Body of the close-up camera that watches a robot's claw. Measure x in mm back from its front end.

- Front insert with window and lamps: a plug 93.6 × 43.6, entering 12, with M4 threads in its underside at x = 6, 33 to each side of the middle.
- Rear insert with the cable gland: the same section, entering 26. In each flank it has four M4 threads on a 13 mm square, centred 13 from the rear end at mid height.
- Two bracket arms, with inner faces 100 apart, hold the camera by those rear threads.
- The camera module, 30 in diameter, reaches back to x = 41.5. Behind it a 6 mm cable needs at least 40 to bend.
- IP55, with knocks from debris.
- 30 a year, and no money for special tooling.

Both inserts have the same section, so the case can be a plain tube open at both ends. Stock aluminium box section, 100 × 50 × 3 mm in 6061-T6, fits between the bracket arms. It leaves 94 × 44 mm inside, 0.2 mm round the plugs for liquid gasket. That is at nominal size: extruded box can be 0.5 mm or more off in width, and the plugs have only 0.4 mm of play in all. So each batch of box is measured first, and the plugs are milled 0.4 mm smaller than its inside. Outside, the bracket arms take up the error: they are 3 mm sheet, about 130 mm long, and a few newtons spring each of them by 0.25 mm. Sawing and drilling are all the work, and no block is hollowed out. Powder coating finishes it.

The length is 112 mm: 41.5 for the camera module, 44.5 for the cable's bend and 26 for the rear plug.

Two 4.5 mm holes in the underside, 6 mm from the front, take the front insert's screws. Four more in each flank, on the 13 mm square, let the bracket's screws pass through the wall into the rear insert. The same screws thus hold insert, case and bracket together, and the thin wall is clamped between solid parts.

CAD program (CadQuery, mm):

```python
"""Wrist camera case. Its front end is at x = 0 and x runs forward, so the brief's x = 6 is -6 here; z is up."""

import cadquery as cq

CLEAR = {3: 3.4, 4: 4.5, 5: 5.5, 6: 6.6, 8: 9, 10: 11, 12: 13.5}  # ISO 273
CASE_W, CASE_H, CASE_T, CASE_R = 100, 50, 3, 6
CASE_L = {"drive": 175, "wrist": 112, "mast": 90}
BACK_PLUG = 26
BEZEL_SCREWS, EAR_PITCH = [(-6, -33), (-6, 33)], 13


def case_block(length, inset=0):
    return (
        cq.Workplane("YZ")
        .rect(CASE_W - 2 * inset, CASE_H - 2 * inset)
        .extrude(-length)
        .edges("|X")
        .fillet(CASE_R - inset)
    )


def make_case(length):
    bezel_holes = cq.Workplane("XY").pushPoints(BEZEL_SCREWS).circle(CLEAR[4] / 2).extrude(-CASE_H)
    return case_block(length).cut(case_block(length, CASE_T)).cut(bezel_holes)


length = CASE_L["wrist"]

ear_holes = (
    cq.Workplane("XZ")
    .center(BACK_PLUG / 2 - length, 0)
    .rarray(EAR_PITCH, EAR_PITCH, 2, 2)
    .circle(CLEAR[4] / 2)
    .extrude(CASE_W, both=True)
)

result = make_case(length).cut(ear_holes)
```
